- Floor of the pipe bay in a furnace gas head. It carries the gas injector, under 8 kg, and seals spent gas below from the bay above.
- Datum: centre of the bay, z = 0 at the face that the injector's cover rests on.
- It joins two upright sheet walls with inner faces at y = ±35.5 mm, and two end walls with inner faces at x = ±153.8 mm. All are 316L and the joints must be gas-tight.
- The injector is lowered through it: 276 x 48 mm below its cover, but only 36 mm wide beyond x = ±120 mm.
- The cover is 304 x 64 x 8 mm. Its O-ring groove lies between 280 x 52 mm and 288 x 60 mm. Its four 4.5 mm holes, at x = ±148, y = -13 and 23, take M4 screws 14 mm long.
- The seat must be flat once the surrounding walls are joined, as it also sets the gas outlet's height over the wafer.
- 120 a year.

The seat has to be true after welding, and welding pulls thin plate about. So this is a 12 mm plate of 316L, laser cut to 307.6 x 71 mm to fill the bay, with its details milled before welding and its seat skimmed after.

The opening is 278 x 50 mm with 8 mm corners, which gives the injector 1 mm at its sides and ends, and 0.9 mm at the corners of its narrower ends. That leaves a bar 10.5 mm wide along each side, and the cover's groove starts 1 mm outside the opening's edge.

Outside the cover's 304 x 64 mm the face is milled 0.5 mm lower. The skimming cutter then has only the raised seat to cut and can stay off the upright walls, which stand 3.5 mm away at the sides.

The screws reach 6 mm into the plate. The M4 threads are 7.5 mm deep in holes drilled 10 mm, so they stay blind and no gas leaks past them.

The model, in OpenSCAD:

```openscad
// Base plate. The floor of the pipe bay; its plain raised seat takes the injector's O-ring and sets the gas outlet's height.

$fn = 96;

SHROUD_T = 1.2;
SHROUD_L = 310;
INSIDE_X = SHROUD_L / 2 - SHROUD_T;
BAY_Y = 35.5;  // half the pipe bay between the two upright side walls
RELIEF_H = 0.5;
BLOCK_L = 240;
BLOCK_W = 48;
RETURN_T = 18;
COVER_L = 304;
COVER_W = 64;
BASE_T = 12;
BASE_PLAY = 1;
BASE_R = 8;
PAD_R = 13;
SCREW_D = 4;
TAP_D = 3.3;
TAP_H = 7.5;
TAP_DRILL_H = 10;
SCREWS = [for (x = [-148, 148], y = [-13, 23]) [x, y]];  // plumb under gaps between the injector's pipes; the stiff injector and the side walls keep the seal shut between the screws
machined = true;
eps = 0.01;

module rounded_rectangle(l, w, r) {
    offset(r = r)
        square([l - 2 * r, w - 2 * r], center = true);
}

module outline() {
    difference() {
        square([2 * INSIDE_X, 2 * BAY_Y], center = true);
        rounded_rectangle(BLOCK_L + 2 * (RETURN_T + BASE_PLAY), BLOCK_W + 2 * BASE_PLAY, BASE_R);
    }
}

module relief() {
    translate([0, 0, -RELIEF_H])
        linear_extrude(RELIEF_H + eps)
            difference() {
                square([2 * (INSIDE_X + 1), 2 * (BAY_Y + 1)], center = true);
                rounded_rectangle(COVER_L, COVER_W, PAD_R);
            }
}

module hole(d, depth) {
    translate([0, 0, -depth])
        cylinder(d = d, h = depth + eps);
}

module base() {
    difference() {
        translate([0, 0, -BASE_T])
            linear_extrude(BASE_T)
                outline();
        if (machined) {
            relief();
            for (p = SCREWS)
                translate(p) {
                    hole(SCREW_D, TAP_H);
                    hole(TAP_D, TAP_DRILL_H);
                }
        }
    }
}

base();
```
